Please design the tyre for a pool robot that drives on wet tiles and up walls. z runs outward from the tyre's inner face, in mm.

The wheel's rim has a radius of 92 at z 5.5, falling to 91.6 at z 37.5. Its inner edge ends at z 5.5. From there nine keys, evenly spaced, reach inward to z 2.7; each is 8 wide and lies between radius 89.1 and 91.5. A ring gear closes the wheel from inside: its face at z 2.5 covers radius 88 to 91.4, and its edge fills that radius down to z 0. From that face its wall, of radius 88, runs on into the wheel, with a fillet of 1.2 at its foot.

The rolling radius is 103.5 and the width 40. At worst one tyre passes 4 N m. It is pressed on by only a few newtons, so the tread must bite through slime. The material may swell in warm chlorinated water and must still drive. It goes on by hand. 80,000 a year.

TPU, injection moulded, is soft enough to grip and to stretch over the rim, and it stands up to wear on tiles. The inside radius is 91.5, so the tyre is stretched by less than 0.6 %. Swelling can use that up, so friction mustn't carry the torque.

Instead, a bead reaches in to radius 88.3 between z 2.5 and 5.5, where rim and ring gear trap it. Nine notches in it fit the keys with 0.2 mm of play a side. At 4 N m the keys share 44 N (4 / 0.0903). Even one key alone would press with under 7 MPa on its 2.4 x 2.8 mm flank.

The carcass is 7 mm thick. Two rows of blocks stand 4 mm above it, offset by half a pitch so that the tyre rolls evenly. Thin fins on the long blocks stand 1 mm higher and carry the light load on narrow edges. A centre rib joins the rows.

The part in build123d (millimetres):

```python
"""Tyre."""

import math
from itertools import accumulate
from build123d import *

TYRE_R = 103.5
ROOT_R = 1.2
TYRE_W, RIM_R, CARCASS_R, TREAD_REPEATS, FIN_ANGLE, BEAD_R, BEAD = 40, 92, 98.5, 16, 4.1, 88.3, (2.5, 5.5)
RIM_KEYS, RIM_KEY_W, RIM_KEY_T, RIM_KEY_R, RIM_KEY_PLAY = 9, 8, 2.4, 90.3, 0.2  # on the rim's edge, in notches of the bead: they drive a tyre that has swollen or relaxed


def sin(a):
    return math.sin(math.radians(a))


def cos(a):
    return math.cos(math.radians(a))


def polar(r, a, about=(0, 0)):
    return about[0] + r * cos(a), about[1] + r * sin(a)


def outline(*runs, steps=None):
    """A closed sketch. A point is a corner, a list of points a smooth curve, and a list of three an arc; lines join them. Steps, if given, space a smooth curve's points."""
    edges, ends = [], []
    for run in runs:
        points = [Vector(p) for p in (run if isinstance(run, list) else [run])]
        if len(points) > 1:
            edges.append(Edge.make_three_point_arc(*points) if len(points) == 3 else Edge.make_spline(points, parameters=steps and [0, *accumulate(steps)]))
        ends.append((points[0], points[-1]))
    edges += [Edge.make_line(a[1], b[0]) for a, b in zip(ends, ends[1:] + ends[:1]) if (a[1] - b[0]).length > 1e-6]
    face = Face(Wire.combine(edges)[0])
    return face if face.normal_at().Z > 0 else -face


def rounded(points, radius):
    face = outline(*points)
    return face.fillet_2d(radius, face.vertices())


def oblong(length, width, radius=0, at=(0, 0)):
    corners = [(at[0] + i * length / 2, at[1] + j * width / 2) for i, j in ((-1, -1), (1, -1), (1, 1), (-1, 1))]
    return rounded(corners, radius) if radius else outline(*corners)


def prism(face, start, end, plane=Plane.XY, draft=0):
    """An extrusion from one height to another, which narrows by its draft on the way."""
    with BuildPart() as made:
        extrude(plane.offset(start) * face, amount=abs(end - start), dir=plane.z_dir * math.copysign(1, end - start))
    if not draft:
        return made.part.solid()
    walls = [f for f in made.faces() if abs(f.normal_at().dot(plane.z_dir)) < 0.01]
    return made.part.solid().draft(walls, Plane(plane.offset(start).origin, z_dir=plane.z_dir * math.copysign(1, end - start)), draft)


def turned(*runs):
    """A revolve about z of an outline of (radius, z)."""
    return Solid.revolve(Plane.XZ * outline(*runs), 360, Axis.Z)


def around(shape, count, start=0):
    return [shape.rotate(Axis.Z, start + k * 360 / count) for k in range(count)]


step = 360 / TREAD_REPEATS
block = [(-0.2, 0), (0.2, 4), (3.6, 4), (FIN_ANGLE - 0.2, 5), (FIN_ANGLE + 0.2, 5), (4.6, 4), (8.4, 4), (8.7, 5), (9.1, 5), (9.4, 4), (12.8, 4), (13.2, 0), (15.4, 0), (15.8, 4), (19.7, 4), (20.1, 0)]  # angle, height: a long block with two fins, a short one
tread = outline(*[polar(CARCASS_R + h * (TYRE_R - CARCASS_R) / 5 + 0.2 * (not h), k * step + a) for k in range(TREAD_REPEATS) for a, h in block])
notch = oblong(2 * RIM_KEY_T, RIM_KEY_W + 2 * RIM_KEY_PLAY, ROOT_R / 2, (RIM_KEY_R - RIM_KEY_T / 2 + RIM_KEY_PLAY, 0))
with BuildPart() as tyre:
    add([prism(tread, 1.5, TYRE_W / 2), prism(tread, TYRE_W / 2, TYRE_W - 1.5).rotate(Axis.Z, step / 2)])
    add(turned((RIM_R - 2, 0), (CARCASS_R - 1, 0), (CARCASS_R, 1), (CARCASS_R, TYRE_W - 1), (CARCASS_R - 1, TYRE_W), (RIM_R - 2, TYRE_W)))
    add(turned((CARCASS_R - 1, TYRE_W / 2 - 2.5), (TYRE_R - 0.6, TYRE_W / 2 - 2), (TYRE_R - 0.6, TYRE_W / 2 + 2), (CARCASS_R - 1, TYRE_W / 2 + 2.5)))  # centre rib
    add(turned((0, -1), (RIM_R, -1), (RIM_R - 0.1, BEAD[0]), (BEAD_R + 0.7, BEAD[0]), (BEAD_R, BEAD[0] + 0.7), (BEAD_R, BEAD[1]), (RIM_R - 0.5, BEAD[1]), (RIM_R - 0.5, TYRE_W - 2.5), (RIM_R + 0.8, TYRE_W + 0.1), (0, TYRE_W + 0.1)), mode=Mode.SUBTRACT)  # its bead is trapped between wheel and ring gear
    add(around(prism(notch, *BEAD), RIM_KEYS, 180 / RIM_KEYS), mode=Mode.SUBTRACT)

result = tyre.part
```
